A flat steel link, 3 mm thick, pushes up a latch in the drive of a medium-voltage switch. Its upper end has a vertical slot and needs a fixed bolt to run on. The part wanted holds that bolt under a frame beam.

Datum: the bolt's axis, where it meets the link's left face; mm.

- Bolt: M8, horizontal, square to the link. It must not turn or loosen as the link slides 5.7 up and down.
- The link runs close beside the part, without rubbing hard.
- Beam: 3 mm sheet, underside 51 above the axis, with two 6.6 holes 53 and 67 to the left, in line with the bolt.
- Load on the bolt: about 30 N forward or back (204 N thrust x friction 0.15).
- Room: 20 in front of the axis, 24 behind it and 34 below it; moving parts lie below and behind. Along the beam there is room for 76 to the left, up to a plate that hangs from it.
- Yearly need: 1,200. Indoor air with dust and some condensation.

The beam's holes lie well to the left of the link, so the part is a strip that runs along the beam, slopes down and ends in an upright leg. It is laser cut from 4 mm S235, bent twice and blackened.

Two bends of roughly 45° replace one square corner. The sloping run is 46 mm long, where a square one would need 66 mm, so the leg gives less.

The strip is 20 mm wide, and its edge faces the load. At the nearer beam hole, 30 N x 53 mm = 1.6 N·m gives only about 6 MPa in bending, and 30 N x 51 mm = 1.5 N·m twists the foot with about 16 MPa; S235 yields at 235 MPa. The thickness serves the thread. In 4 mm, M8 has three turns, and a lock nut on the leg's left face secures the bolt. The lower bend starts 14 mm above the bolt's axis, so that nut lies flat.

The leg stands 0.3 mm off the link. It ends 11 mm below the axis, well above the moving parts.

CAD program (CadQuery, mm):

```python
"""Link guide. Hangs under the frame beam; y = 0 is the middle of the guide's width.

The brief's datum lies at x = 27, y = 0, z = 437; x runs to the right and z up. The -52 in LINK_BOLT is the bolt's y in the whole switch and isn't used here.
"""

import cadquery as cq

Z = cq.Vector(0, 0, 1)
BEAM_Z = (488, 588)
LINK_GAP = 0.3
TRIP_LINK_X = 27
LINK_BOLT = (-52, 437)
LINK_GUIDE_T = 4
LINK_GUIDE_WIDTH = 20
LINK_GUIDE_X = TRIP_LINK_X - LINK_GAP - LINK_GUIDE_T
LINK_GUIDE_BOLT_X = (-40, -26)


def strip_side(points, distance):
    """One side of a bent strip, at a distance to the left of its middle line."""
    line = [cq.Vector(*p) for p in points]
    ways = [(b - a).normalized() for a, b in zip(line, line[1:])]
    side = []
    for p, before, after in zip(line, ways[:1] + ways, ways + ways[-1:]):
        corner = p + Z.cross(before + after) * (distance / (1 + before.dot(after)))
        side.append((corner.x, corner.y))
    return side


middle = LINK_GUIDE_T / 2
foot, knee, leg = BEAM_Z[0] - middle, LINK_GUIDE_BOLT_X[1] + 17, LINK_GUIDE_X + middle
points = [(LINK_GUIDE_BOLT_X[0] - 8, foot), (knee, foot), (leg, LINK_BOLT[1] + 17), (leg, LINK_BOLT[1] - 11)]
inside = strip_side(points, -middle)
outside = strip_side(points, middle)

guide = cq.Workplane("XZ").polyline(inside + outside[::-1]).close().extrude(LINK_GUIDE_WIDTH / 2, both=True)

# Bends: the inside radius is one thickness
for side, radius in ((inside, LINK_GUIDE_T), (outside, 2 * LINK_GUIDE_T)):
    for x, z in side[1:-1]:
        guide = guide.edges("|Y").edges(cq.selectors.NearestToPointSelector((x, 0, z))).fillet(radius)

beam_holes = (
    cq.Workplane("XY", origin=(0, 0, BEAM_Z[0]))
    .pushPoints([(x, 0) for x in LINK_GUIDE_BOLT_X])
    .circle(6.6 / 2)
    .extrude(-LINK_GUIDE_T)
)
link_hole = cq.Workplane("YZ", origin=(0, 0, LINK_BOLT[1])).circle(8 / 2).extrude(TRIP_LINK_X)  # M8

result = guide.cut(beam_holes).cut(link_hole)
```
